Protect the underside of a track-tensioning arm from the track that runs beneath it.

- The track has two rows of guide horns, 22 mm high, with 28 mm free between the rows. Steel cores lie flush in that gap.
- When a stone lifts the track, the horns must not strike the arm, which is 48 mm wide.
- Datum: the middle one of three M5 threads, 105 mm apart and 9.5 mm deep, in the arm's straight lower edge. The edge runs on 280 mm ahead of it. The arm ends about 155 mm behind it, and a rubber wiper with its plate and screws stands out 7 mm further. These need cover too.
- Push from a stone: about 1.5 kN, from 4.4 kN of track tension bent 10° each way.
- Track speed up to 12 km/h, either direction, with grit and water.
- A wearing part, changed in the field. 60 a year.

The track's cores should slide on something softer than themselves that needs no grease, so this is a bar of acetal, milled from strip.

It is 20 mm wide and runs between the horn rows with 4 mm free on each side. At 28 mm high it stands 6 mm taller than the horns, so the cores land on it before the horns reach the arm. Both ends slope at 45°, since the track runs both ways.

The length is 360 mm. It reaches 180 mm behind the datum, past the arm's end and the wiper, though its sloping end is down to about 18 mm high at the wiper's screws. Ahead it stops 100 mm short of the edge's end. The arm climbs toward its pivot there, so the horns have at least 77 mm to rise before they strike it; a track bent 10° from the road wheel, 170 mm further ahead, rises only 30 mm.

Three M5 cap screws, 105 mm apart, sit in counterbores 11 mm deep. Their heads lie 6 mm under the running face, so they surface only when the bar is worn out anyway.

CAD program (CadQuery, mm):

```python
"""Arm skid. The track's cores slide on it before the horns reach the arm or its wiper."""

import math
import cadquery as cq

CLEAR = {3: 3.4, 4: 4.5, 5: 5.5, 6: 6.6, 8: 9, 10: 11, 12: 13.5, 16: 17.5, 20: 22}  # ISO 273, medium
ARM_SKID = (360, 28)
ARM_SKID_STEP = 105
ARM_SKID_SINK = 11
BOGIE_WEB = 20


def arm_skid_screws():
    return [(k * ARM_SKID_STEP, 0) for k in (-1, 0, 1)]


def skid_bar(size, ramp):
    """It runs between the two rows of horns; z points down."""
    half, high = size[0] / 2, size[1]
    lead = high / math.tan(math.radians(ramp))
    return (
        cq.Workplane("XZ")
        .polyline([(-half, 0), (half, 0), (half - lead, high), (lead - half, high)])
        .close()
        .extrude(BOGIE_WEB / 2, both=True)
    )


skid = (
    skid_bar(ARM_SKID, 45)
    .faces(">Z")
    .workplane(origin=(0, 0, 0))
    .pushPoints(arm_skid_screws())
    .cboreHole(CLEAR[5], 2 * 5, ARM_SKID_SINK)
)

result = skid
```
